- Closes the case of a drone's flight controller and holds its circuit board down. Every lead must plug in with the lid on.
- Datum: centre of the case, at its rim. The case is 46 x 64 mm with 4 mm corners.
- The board is 41 x 59 x 1.6 mm and rests on four bosses level with the rim, at (±16.5, ±25.5). They take 2.2 mm tapping screws from above.
- Upright sockets, by centre and length. Along x: (0, 24) 8; (-6.5, -24.5) 10.75; (6.5, -24.5) 8.25. Along y: (-16.5, 11.25) 13.25; (16.5, 14) 9.5; (16.5, 2.5) 7; (16.5, -11.5) 12; (-16.5, -6) 5.75. All are up to 4.25 mm wide.
- Load: the screws' clamping only. It sits under a cover, in dry air.
- 2,000 a year.

Eight openings and four bosses in a thin shell call for injection moulding. ABS is enough, since a cover keeps sun and rain away. The wall is 1.5 mm with 1° of draft, and the lid is 6.2 mm high.

The board has to be gripped, not merely enclosed. The bosses therefore reach down to its upper face while the lid's rim stays 0.3 mm above the case's. The screws then clamp the board between the bosses, and the rims can't meet first. Holes of 2.5 mm let the 2.2 mm screws pass freely.

Each socket has its own window, 6.5 mm wide and 0.75 to 4 mm longer than the socket, so a plug drops in from above and most of the board stays covered. The narrowest bar between windows is 1.75 mm, on the side with three sockets. The windows lie in the flat top, where core and cavity shut on each other, so the mould needs no slides.

The part in CadQuery (millimetres):

```python
"""Controller lid. z = 0 is its own rim, 0.3 mm above the case's."""

import math
import cadquery as cq

DRAFT = 1  # degrees, on moulded walls
INSIDE_R = 0.6  # in moulded corners
SIDES = (1, -1)
BOARD_T = 1.6
CLEAR_TAPPING = 2.5
FC_W = 46
FC_L = 64
FC_R = 4
FC_WALL = 1.5
FC_LID_H = 6.2
FC_SEAM = 0.3  # between the rims, so that the screws clamp the board between the bosses
FC_SCREW = (16.5, 25.5)
FC_BOSS_D = 4.8
FC_PORTS = {  # centre, then the size of its window in the lid
    "service": ((0, 24), (12, 6.5)), "power": ((-6.5, -24.5), (11.5, 6.5)), "gimbal": ((6.5, -24.5), (10, 6.5)),
    "satellite": ((-16.5, 11.25), (6.5, 15.5)), "radio": ((16.5, 14), (6.5, 11)), "switch": ((16.5, 2.5), (6.5, 8.5)),
    "motors": ((16.5, -11.5), (6.5, 13.5)), "buzzer": ((-16.5, -6), (6.5, 8))}


def core_pin(d, depth):
    """A moulded hole of that mean diameter, up from z = 0, with its draft."""
    lean = depth * math.tan(math.radians(0.6 * DRAFT)) / 2
    return cq.Solid.makeCone(d / 2 + lean, d / 2 - lean, depth)


def corners(x, y):
    return [(i * x, j * y) for i in SIDES for j in SIDES]


def rounded_outline(width, length, radius):
    return cq.Sketch().rect(width, length).vertices().fillet(radius)


def case_half(height, boss_height):
    """An open box with four bosses: its rim lies on z = 0 and its floor at that height."""
    floor = height - FC_WALL
    cavity = (
        cq.Workplane("XY")
        .placeSketch(rounded_outline(FC_W - 2 * FC_WALL, FC_L - 2 * FC_WALL, FC_R - FC_WALL))
        .extrude(floor, taper=DRAFT)
    )
    boss = cq.Solid.makeCone(FC_BOSS_D / 2 - 0.1, FC_BOSS_D / 2, boss_height, pnt=cq.Vector(0, 0, floor - boss_height))
    bosses = cq.Workplane("XY").pushPoints(corners(*FC_SCREW)).eachpoint(lambda loc: boss.moved(loc))
    return (
        cq.Workplane("XY")
        .placeSketch(rounded_outline(FC_W, FC_L, FC_R))
        .extrude(height, taper=DRAFT)
        .faces(">Z").edges().fillet(1.5)
        .cut(cavity)
        .union(bosses)
        .faces("|Z").faces(">Z[-2]").edges().fillet(INSIDE_R)
    )


pin = core_pin(CLEAR_TAPPING, FC_LID_H)
pins = cq.Workplane("XY").pushPoints(corners(*FC_SCREW)).eachpoint(lambda loc: pin.moved(loc))
lid = case_half(FC_LID_H, FC_SEAM + FC_LID_H - FC_WALL - BOARD_T).cut(pins)

for (x, y), size in FC_PORTS.values():
    window = (
        cq.Workplane("XY", origin=(x, y, FC_LID_H - FC_WALL))
        .placeSketch(rounded_outline(*size, 0.6))
        .extrude(FC_WALL)
    )
    lid = lid.cut(window)

result = lid
```
